- A shelf inside a drone's dome, above the power board. It carries the radio receiver, and the autopilot on rubber dampers.
- Datum: hub axis, x to the right.
- Stands on six M3 standoffs at radius 62, at 0°, 60° and so on.
- Four dampers snap in at (±29, ±36). Their necks are 6 mm in diameter and their grooves 2 mm wide.
- The 2.4 GHz receiver, 22 x 40 mm, is stuck down in the middle. Its aerials lie just above the shelf, 50 mm to each side.
- Two leads rise from plugs on the board below, at (±34, 0), and someone must be able to reach those plugs.
- The dome leaves room out to radius 75.
- Load: about 5 N in a hard landing.
- 40 a year, in up to 40 °C outside air.

With aerials lying right above it, the shelf shouldn't be metal, and 5 N asks for little strength. I rout it from 2 mm ABS sheet, the thickness that fills the dampers' grooves. It mustn't be cut by laser: ABS melts at the edges and gives off hydrogen cyanide.

The outline is a hexagon with its corners on the six standoffs. Rounded by 6.5 mm, they end at radius 68, which leaves 4.3 mm of plastic outside each 3.4 mm screw hole. The damper holes are 6 mm, the size of the necks.

Two openings, 26 x 42 mm, lie over the board's plugs, for the leads and for fingers. Two more, 36 x 22 mm, lie fore and aft. The openings leave a field 42 mm wide and 56 mm long in the middle, so the receiver has flat plastic under all of it. At least 8 mm of sheet remains between a damper hole and the nearest opening.

The model, in build123d:

```python
"""Deck."""

from build123d import *

CLEAR = 3.4
INNER_BOLT = 62
PDB_PLUG_AT = 34  # the autopilot's two plugs
DECK = 2
DECK_R = 68
DAMPER_AT = (29, 36)
DAMPER_NECK = 6


def corners(x, y):
    return [(i * x, j * y) for j in (-1, 1) for i in (-1, 1)]


with BuildPart() as deck:
    with BuildSketch() as plan:
        RegularPolygon(DECK_R + 1, 6)
        fillet(plan.vertices(), 6.5)
        with PolarLocations(INNER_BOLT, 6):
            Circle(CLEAR / 2, mode=Mode.SUBTRACT)
        with Locations(*corners(*DAMPER_AT)):
            Circle(DAMPER_NECK / 2, mode=Mode.SUBTRACT)
        with GridLocations(2 * PDB_PLUG_AT, 0, 2, 1):
            RectangleRounded(26, 42, 8, mode=Mode.SUBTRACT)
        with GridLocations(0, 78, 1, 2):
            RectangleRounded(36, 22, 8, mode=Mode.SUBTRACT)
    extrude(amount=DECK)

result = deck.part
```
